- The last piece of a robot arm: it turns with axis 6 and carries the customer's tool.
- Datum: the middle of the 1.7 mm seam to the head, whose skin is 81 mm and whose mouth is 75 mm.
- It bolts to a bearing's inner ring at +5 mm, with six M4 of class 12.9 on a 23 mm circle. A hollow tube's 15 mm collar stands 4 mm out of that ring. The bearing's fixed outer ring is 62 mm across, and its face lies at +4 mm. Round it, fixed M3 screw heads on a 68 mm circle end at -5 mm.
- A felt ring with a 74.1 mm bore sits in the seam.
- When axis 6 is at zero, a 3.175 mm gauge pin lies across the seam, in a notch in the head and one in this part. Both notches are 39.3 mm from the axis at their floor.
- Tool side: ISO 9409-1-50-4-M6.
- An 8-pin socket, M8 x 1, sits in its side. The wires come through the tube.
- A separate plug will close the centre over the M4 heads.
- Loads: 49 N m peak, and 180 N at the face in any direction.
- Tools are changed often. 500 a year.

Nearly every surface is round about one axis, so I turn it from 6061 bar, then drill, tap and polish it.

A 6 mm floor bolts to the bearing. At peak each M4 must hold 49 / 0.0115 / 6 = 710 N by friction, which takes about 6 kN of preload at a friction of 0.12. A class 12.9 screw gives about 7 kN, a class 8.8 only about 4. The heads lie in a 30.5 mm pocket, just wider than their circle. The pocket steps out to the 31.5 mm ISO recess, and the step gives the plug a seat.

The face stands 31 mm out. That leaves room for M6 holes tapped 12 mm deep, and below them for the socket, which enters an 80 mm band at 15 mm height, midway between two M6 holes. Its 7 mm wire hole opens into the pocket. Behind the band a lip 5.5 mm thick reaches into the head's mouth, centres the felt, and clears the bearing's fixed ring by 0.5 mm.

Tools are changed often, and M6 threads cut in bare 6061 would wear. So each M6 hole is drilled 6.3 mm and tapped 7.3 mm across for a steel wire insert 9 mm long. That leaves 2.85 mm of wall to the 63 mm pilot. The inserts are wound in after polishing, and their tangs broken off and taken out, so that a tool's screws can reach past them.

CAD program (OpenSCAD, mm):

```openscad
// Tool flange.

$fn = 96;
eps = 0.01;

WRIST_R = 40.5;
SEAM = 1.7;
// a gauge pin lies in a notch on each side of a seam when the axis is at zero
MARK_D = 3.175;
MARK_DEPTH = 1.2;
MARK_LENGTH = 3;
BAND_R = 40;
BAND_END = 25;
FLANGE_FACE = 31;
ISO_PILOT = 63;
ISO_RECESS = 31.5;
ISO_PCD = 50;
ISO_THREAD = 6;
ISO_REACH = 10;
DOWEL = 6;
DOWEL_DEPTH = 7;
WIRE = 1.3;  // a steel wire insert, 9 mm long, widens the thread and core of an M6 hole by so much
POCKET_D = 30.5;
PLUG_Z = 19.5;
TOOL_SOCKET_Z = 15;
TOOL_SOCKET_THREAD = 8;
TOOL_SOCKET_PITCH = 1;
TOOL_SOCKET_SEAT = 39;
TOOL_SOCKET_SPOT = 12;
TOOL_SOCKET_DEPTH = 9;
TOOL_SOCKET_WAY = 27;
PITCH = 1;  // of the M6 thread
CLEARANCE = 4.5;  // for the M4 hub screws
PLAY = 0.07;

// The small drive
hub = 74;  // spigot for the next link, and the gear ring's flange
front = 5;  // z of the output face
hub_t = 6;
bearing_bore = 11;
bearing_outside = 62;
hub_screw_count = 6;
hub_screw_pcd = 23;
z_hub = front + hub_t;
lip = (hub - PLAY) / 2;

function xy(p) = [p[0], p[1]];

// The point on the way from one corner to another, at distance c.
function toward(from, to, c) = from + (to - from) * c / norm(to - from);

// An outline in which each corner [u, v, c] is chamfered by c.
function eased(corners) = let (n = len(corners)) [
    for (i = [0 : n - 1])
        let (corner = corners[i])
        each len(corner) == 2
            ? [corner]
            : [for (other = [corners[(i + n - 1) % n], corners[(i + 1) % n]])
                  toward(xy(corner), xy(other), corner[2])]
];

// A half section [radius, z] revolved about Z.
module turned(corners) {
    rotate_extrude() polygon(eased(corners));
}

module circle_of(count, pcd, z = 0, start = 0) {
    for (k = [0 : count - 1])
        rotate([0, 0, start + 360 * k / count]) translate([pcd / 2, 0, z]) children();
}

// A blind tapped hole below z = 0, with its core hole and the drill's point. A wire insert widens it.
module tapped(d, reach, wire = 0) {
    r = (d + wire) / 2;
    depth = reach + 2 * PITCH;
    core = r - PITCH / 2;
    floor_z = depth + 2 * PITCH;
    turned([[0, eps], [r, eps], [r, -depth], [core, -depth], [core, -floor_z],
            [0, -floor_z - core * tan(20)]]);
}

// A blind reamed hole (H7) below z = 0.
module dowel_hole() {
    drilled = DOWEL / 2 - 0.1;
    floor_z = -DOWEL_DEPTH - 1;
    turned([[0, eps], [DOWEL / 2, eps], [DOWEL / 2, -DOWEL_DEPTH], [drilled, -DOWEL_DEPTH],
            [drilled, floor_z], [0, floor_z - drilled * tan(20)]]);
}

// The zero notch on the face toward the wrist.
module mark() {
    translate([WRIST_R - MARK_DEPTH + MARK_D / 2, 0, SEAM / 2 - eps])
        cylinder(d = MARK_D, h = MARK_LENGTH + eps);
}

// Spot face, thread, and the way of its wires.
module tool_socket() {
    translate([TOOL_SOCKET_SEAT, 0, TOOL_SOCKET_Z]) rotate([0, 90, 0]) {
        cylinder(d = TOOL_SOCKET_SPOT, h = 2);
        translate([0, 0, -TOOL_SOCKET_DEPTH])
            cylinder(d = TOOL_SOCKET_THREAD, h = TOOL_SOCKET_DEPTH + 1);
        translate([0, 0, -TOOL_SOCKET_WAY])
            cylinder(d = TOOL_SOCKET_THREAD - TOOL_SOCKET_PITCH, h = TOOL_SOCKET_WAY + 0.5);
    }
}

flange_profile = [
    [bearing_bore / 2 + 2, z_hub, 0.3],
    [POCKET_D / 2, z_hub],
    [POCKET_D / 2, PLUG_Z],
    [ISO_RECESS / 2, PLUG_Z],
    [ISO_RECESS / 2, FLANGE_FACE, 0.5],
    [ISO_PILOT / 2, FLANGE_FACE, 0.5],
    [ISO_PILOT / 2, BAND_END],
    [BAND_R, BAND_END, 1],
    [BAND_R, SEAM / 2, 0.3],
    [lip, SEAM / 2],
    [lip, -3, 0.5],
    [bearing_outside / 2 + 0.5, -3, 0.5],
    [bearing_outside / 2 + 0.5, front],
    [bearing_bore / 2 + 2, front, 0.3]
];

difference() {
    turned(flange_profile, $fn = 240);
    circle_of(hub_screw_count, hub_screw_pcd, front - eps)
        cylinder(d = CLEARANCE, h = hub_t + 2 * eps);
    circle_of(4, ISO_PCD, FLANGE_FACE, 45) tapped(ISO_THREAD, ISO_REACH, WIRE);
    translate([-ISO_PCD / 2, 0, FLANGE_FACE]) dowel_hole();
    mark();
    tool_socket();
}
```
